Through a robot's hollow forearm this part brings drive from a gear at the elbow to a reducer near the wrist, at up to 1,350 rpm and about 60 N·m peak. Distances count from the wrist centre: the reducer's keyed sleeve, 50.06 mm in bore, reaches from 279 to 344 mm and seals on the part with an O-ring; a ball bearing of 50 mm bore sits at 1,451 to 1,467 mm behind a 3 mm support ring, and the gear, also 50 mm in bore, at 1,467 to 1,490 mm. Another shaft, 31 mm thick, turns inside it and carries a steady ring of 38.65 mm at 775 to 805 mm; we build 1,000 arms a year, one piece in each.

A second shaft has to run inside, so this is a tube: bright C45, 51 mm outside and 39 mm inside, sawn to 1,207 mm. Only the ends are ground, to 50.02 mm, and the step left at 1,448 mm locates the support ring and bearing.

Torque hardly matters: 60 N·m gives 4 MPa of shear. Nor does whirling, as a tube this size on a 1.16 m span whirls near 5,800 rpm, four times its speed.

The keys are the tight spot. The standard key for 50 mm needs a seat 5.5 mm deep, which would just reach the bore. I use 5 mm wide keys in seats 3 mm deep and keep 2.5 mm of wall. The short one, at the gear, bears 2,400 N on 11 by 2.9 mm of the seat's side, or about 75 MPa. A 30° lead-in at each end helps it past the O-ring and into the bearing.

The part in FreeCAD (millimetres):

```python
"""Roll shaft."""

import FreeCAD as App
import Part
from FreeCAD import Vector

KEYS = {5: (5, 3, 2.3)}  # DIN 6885 by width: height, depth in the shaft, depth in the hub
KEY_FOR = {50: 5}  # 50 takes a smaller key than the standard's, to spare the tube's wall
TIGHT = 0.02  # interference of large bearing seats
SHAFT_LEAD = (0.7, 1.2)  # a 30 degree lead-in at each end: deep, long

d, bore = 50, 39
start, end = 280, 1487
first, last = 348, 1448
keys = [(304, 32), (1477, 16)]


def turn(outside, inside):
    """Revolves a turned piece about z, from its outside and its bore as (diameter, z)."""
    points = [Vector(0, across / 2, z) for across, z in [*outside, *reversed(inside)]]
    profile = Part.Face(Part.makePolygon(points + points[:1]))
    return profile.revolve(Vector(0, 0, 0), Vector(0, 0, 1), 360)


def keyseat(d, z, long):
    wide = KEY_FOR[d]
    depth = KEYS[wide][1]
    x, y = d / 2 - depth, wide / 2
    low, high = z - long / 2 + y, z + long / 2 - y
    outline = Part.Wire([
        Part.LineSegment(Vector(x, y, low), Vector(x, y, high)).toShape(),
        Part.Arc(Vector(x, y, high), Vector(x, 0, high + y), Vector(x, -y, high)).toShape(),
        Part.LineSegment(Vector(x, -y, high), Vector(x, -y, low)).toShape(),
        Part.Arc(Vector(x, -y, low), Vector(x, 0, low - y), Vector(x, y, low)).toShape(),
    ])
    return Part.Face(outline).extrude(Vector(depth + 1, 0, 0))


journal = d + TIGHT
nose, lead = journal - 2 * SHAFT_LEAD[0], SHAFT_LEAD[1]
piece = turn(
    [(nose, start), (journal, start + lead), (journal, first), (d + 1, first),
     (d + 1, last), (journal, last), (journal, end - lead), (nose, end)],
    [(bore, start), (bore, end)],
)
for z, long in keys:
    piece = piece.cut(keyseat(d, z, long))

result = piece
Part.show(result)
```
